Water enters and leaves a washer's spray pipe through upright tubes that also hang the pipe from the frame. Heights are from the pipe's top face.

- Pipe: stainless, 20 square, 1.2 wall, with a 12 mm port.
- Frame: a 4 mm stainless cross plate from 91 to 95, with a 14.3 hole, is fixed to the tube.
- Hood: a 20 mm hole at 133.5 to 135, which the tube must not touch.
- Fittings: a G1/4 female socket, 10 deep, has its lower face at 144.
- Flow about 10 L/min at up to 4 bar, with little loss.
- A hand may push sideways with 100 N on the tallest fitting, at 233.
- 300 a year.

The sideways push governs, not the water. The weakest place is the thread's run-out groove, Ø11.2, whose lower end is at 141. There the push gives 100 × 92 = 9.2 N m. With a 6 mm bore the section takes this at 73 MPa, comfortable for 304.

The same bore passes 10 L/min at about 6 m/s, a velocity head near 0.2 bar out of 4. A wider bore would save little pressure and thin the groove.

So the riser is thick stainless tube, 14 outside, turned at both ends. An 11.8 spigot, as long as the pipe's wall, drops into the port and leaves a shoulder to weld. The tube fits the cross plate with 0.15 of play and the hood with 3 all round. The top ends at 154, with 10 mm of G1/4 thread that fills the socket.

The part in CadQuery (millimetres):

```python
"""Riser."""

import cadquery as cq

BRUSH_D = 140
ROLLER_Z = BRUSH_D / 2
G14 = (13.16, 1.337)
PIPE = 20
PIPE_WALL = 1.2
PIPE_Z = ROLLER_Z
PORT_SPIGOT = 11.8
RISER_D, RISER_BORE, RISER_TOP, RISER_THREAD, RELIEF_D, RELIEF_L = 14, 6, 234, 10, 11.2, 3


def turned(profile):
    """Revolves a profile of (radius, z) about z."""
    return cq.Workplane("XZ").polyline(profile).close().revolve(360, (0, 0), (0, 1))


def port_spigot(d):
    """The end that locates the riser in the pipe's wall; its shoulder is on z = 0."""
    return [(PORT_SPIGOT / 2 - 0.3, -PIPE_WALL), (PORT_SPIGOT / 2, 0.3 - PIPE_WALL), (PORT_SPIGOT / 2, 0), (d / 2, 0)]


RISER_L = RISER_TOP - PIPE_Z - PIPE / 2

r, relief = G14[0] / 2, RISER_L - RISER_THREAD
thread = [(RISER_D / 2, relief - RELIEF_L), (RELIEF_D / 2, relief - RELIEF_L), (RELIEF_D / 2, relief), (r, relief), (r, RISER_L - 1), (r - 1, RISER_L)]

result = turned([(RISER_BORE / 2, -PIPE_WALL), *port_spigot(RISER_D), *thread, (RISER_BORE / 2, RISER_L)])
```
